Design the front hood of an indoor robot. It covers electronics and lets the sensors look out. 200 a year, painted white, wiped daily.

Datum: centreline x = 0, y forward from midway between the axles, floor z = 0; mm.

- Seam to side panels and lid at y 115: x ±178 at z 128, ±214 at z 385, top at z 745.
- Inside: frame x ±125, up to y 300 and z 652; behind y 178 it reaches z 734. On its right the lid's motor reaches x 177, up to y 177 and z 735.
- Lidar support, 100 across, stands through the top at y 245. The lidar on it, 103 across from z 710 up, looks forward above z 730. Its cable leaves backward and to the left.
- Front axles, 18 mm, cross at y 200, z 127 and rise 22.
- Lamp 236 x 36, z 439; camera barrel 26, z 507; depth camera view 104 x 56, z 566.
- Range sensors: holes 42 x 16, x ±120, z 302.
- Speaker behind, z 200; above it, z 306, a 60 mm fan that draws its air in through the hood.
- Push button, 22.3 hole, on top.
- M5 screws at x ±100, z 145.
- At the seam, M4 screws from behind enter four blocks bonded inside the hood: x ±200 at z 405, x ±204 at z 535.

The hood is 220 mm deep, too deep to draw from a flat sheet without thin corners. So the ABS is pre-stretched, pushed into a hollow tool by a plug, and then vacuum-formed. An injection mould of this size wouldn't pay at 200 a year. Draft is 1.5 degrees, the wall 3 mm, and the outer edges have a 14 mm radius, which also helps the sheet flow.

From y 183 the top falls forward at 30 degrees, so the lidar looks over it. Cheeks at 30 degrees to the centreline take off the front corners.

The lidar's hole is 106 mm, 3 mm clear of its support all round. The back half of its edge rises beside the lidar itself, which is 103 mm, and leaves it 1.5 mm. A 16 mm slot beside the hole takes the cable. At the bottom the sides are cut away up to z 165 and y 218. A fully raised axle reaches z 158, so 7 mm remain.

Five slots of 140 x 6 mm let the speaker's sound out and the fan's air in. Together they open 42 cm², more than the 28 cm² of the fan's full circle. The openings for lamp, cameras, sensors and button are routed square to their facets, and the lidar's hole is cut upright.

CAD program (build123d, mm):

```python
"""Nose."""

from functools import cache
from math import cos, radians, sin, tan
from build123d import *

WHEELBASE, TRACK = 400, 468  # TRACK only makes blocks that reach past the hood
AXLE_Y = WHEELBASE / 2
WALL = 3
DRAFT = 1.5
HEM_Z, WAIST_Z, TOP_Z = 128, 385, 656
WAIST_X = 214
UPPER_LEAN = 2
LOWER_LEAN = 8
LID_DRAFT = 3
CROWN_Z = 745
BEVEL_Z = 687
BEVEL_ANGLE = 36
EDGE_R = 14
FRONT_SEAM = 115
NOSE_Y, NOSE_X, BROW_Y, BROW_SLOPE, CHEEK_ANGLE = 335, 165, 183, 30, 30
CHIN_Z, CHIN_LEAN, ARCH_Z, ARCH_HALF = 320, 9, 165, 18
GRILLE_L, GRILLE_W, GRILLE_V = 140, 6, (-70, -86, -102, -118, -134)  # air and sound slots in the chin
HEM_HOLE = 6.6
CHIN_PITCH = 200
CHIN_V = -177
LAMP_Z = 439
LAMP_L = 236
LAMP_H = 36
CAMERA_Z = 507
BARREL_D = 26
STOP_HOLE = 22.3
SONAR_V = -18
SONAR_H = 20
FRONT_SONAR_X, SONAR_HOLE = 120, (42, 16)
LIDAR_Y = 245
LIDAR_Z = 710
LIDAR_H = 72
LIDAR_HOLE = 106
LIDAR_NOTCH = (16, 60)
OUTLET_ANGLE = 225
DEPTH_WINDOW = (104, 56, 8)
DEPTH_WINDOW_Z = 566
RELEASE_AT = (95, -100)
SHEET = 2
SIDES = (-1, 1)
CUT = Mode.SUBTRACT


def slope(angle):
    return tan(radians(angle))


def pair(dx, at=(0, 0)):
    return [(at[0] + i * dx / 2, at[1]) for i in SIDES]


def half_width(z):
    return WAIST_X + (z - WAIST_Z) * slope(UPPER_LEAN if z > WAIST_Z else LOWER_LEAN)


def block(xs, ys, zs, mode=Mode.ADD):
    with Locations([tuple(sum(span) / 2 for span in (xs, ys, zs))]):
        Box(*(abs(b - a) for a, b in (xs, ys, zs)), mode=mode)


def pierce(plane, points, d, reach=SHEET + 1):
    """Holes square to a plane, reach deep to both sides of it."""
    with Locations(plane), Locations(*points):
        Cylinder(d / 2, 2 * reach, mode=CUT)


def pane(w, h, r, at=(0, 0)):
    """A window with round corners; with r = h / 2, a slot."""
    with BuildSketch() as sketch, Locations(at):
        SlotOverall(w, h) if 2 * r >= h else RectangleRounded(w, h, r)
    return sketch.sketch


FRONT_FACE = Plane((0, NOSE_Y, 0), (-1, 0, 0), (0, 1, 0))
CHIN = Plane((0, NOSE_Y, CHIN_Z), (-1, 0, 0), (0, 1, -slope(CHIN_LEAN)))
BROW = Plane((0, BROW_Y, CROWN_Z - (BROW_Y - FRONT_SEAM) * slope(DRAFT)), (-1, 0, 0), (0, slope(BROW_SLOPE), 1))


def flank(side, lean, taper=0, y=0):
    """Outer face of a side wall that tapers forward (or back, if negative) from y."""
    return Plane((side * WAIST_X, y, WAIST_Z), z_dir=(side * cos(radians(lean)), slope(taper), -sin(radians(lean))))


def bevel(side, taper=0):
    """The large chamfer along the top."""
    return Plane((side * half_width(TOP_Z), FRONT_SEAM, BEVEL_Z), z_dir=(side * cos(radians(BEVEL_ANGLE)), slope(taper), sin(radians(BEVEL_ANGLE))))


def cheek(side):
    return Plane((side * NOSE_X, NOSE_Y, 0), (0, 0, 1), (side, slope(CHEEK_ANGLE), 0))


def window(plane, sketch):
    extrude(plane.offset(-WALL / 2) * sketch, amount=WALL / 2 + 1, both=True, mode=CUT)


LAMP_HOLE, CAMERA_HOLE = (LAMP_L + 0.6, LAMP_H + 0.6), BARREL_D + 0.4
CHIN_SCREWS = pair(CHIN_PITCH, (0, CHIN_V))
RELEASE_SPOT = (-RELEASE_AT[0], RELEASE_AT[1])


def end_face_windows(face, facet, sonar_x):
    window(face, pane(*LAMP_HOLE, LAMP_H, (0, LAMP_Z)))
    pierce(face, [(0, CAMERA_Z)], CAMERA_HOLE, WALL + 1)
    for side in SIDES:
        window(facet, pane(*SONAR_HOLE, SONAR_H, (side * sonar_x, SONAR_V)))


@cache
def nose_form(inset):
    """The nose as a full body, inset from its show face and run on past its trim lines."""
    facets = [FRONT_FACE, CHIN, Plane((0, FRONT_SEAM, CROWN_Z), z_dir=(0, slope(DRAFT), 1)),
              Plane((0, FRONT_SEAM, HEM_Z - 25), z_dir=(0, slope(LID_DRAFT), -1)), BROW]
    for side in SIDES:
        facets += [flank(side, UPPER_LEAN, DRAFT, FRONT_SEAM), flank(side, LOWER_LEAN, DRAFT, FRONT_SEAM), bevel(side, DRAFT), cheek(side)]
    with BuildPart() as form:
        block((-TRACK, TRACK), (FRONT_SEAM - 30, NOSE_Y), (0, 2 * CROWN_Z))
        for facet in facets:
            split(bisect_by=facet.offset(-EDGE_R), keep=Keep.BOTTOM)
        offset(amount=EDGE_R - inset, kind=Kind.ARC)
    return form.part


with BuildPart() as nose:
    add(nose_form(0))
    add(nose_form(WALL), mode=CUT)
    block((-TRACK, TRACK), (FRONT_SEAM, TRACK), (HEM_Z, 2 * CROWN_Z), Mode.INTERSECT)
    block((-TRACK, TRACK), (0, AXLE_Y + ARCH_HALF), (0, ARCH_Z), CUT)  # passes over the front axles
    end_face_windows(FRONT_FACE, CHIN, FRONT_SONAR_X)
    for v in GRILLE_V:
        window(CHIN, pane(GRILLE_L, GRILLE_W, GRILLE_W, (0, v)))
    pierce(Plane.XY.offset(LIDAR_Z), [(0, LIDAR_Y)], LIDAR_HOLE, LIDAR_H)
    with BuildSketch(Plane.XY.offset(LIDAR_Z)), Locations((0, LIDAR_Y)):
        with PolarLocations(LIDAR_NOTCH[1] / 2, 1, OUTLET_ANGLE):
            SlotCenterToCenter(LIDAR_NOTCH[1], LIDAR_NOTCH[0])
    extrude(amount=LIDAR_H, mode=CUT)
    window(FRONT_FACE, pane(*DEPTH_WINDOW, (0, DEPTH_WINDOW_Z)))
    pierce(BROW, [RELEASE_SPOT], STOP_HOLE, WALL + 1)
    pierce(CHIN, CHIN_SCREWS, HEM_HOLE, WALL + 1)

result = nose.part
```
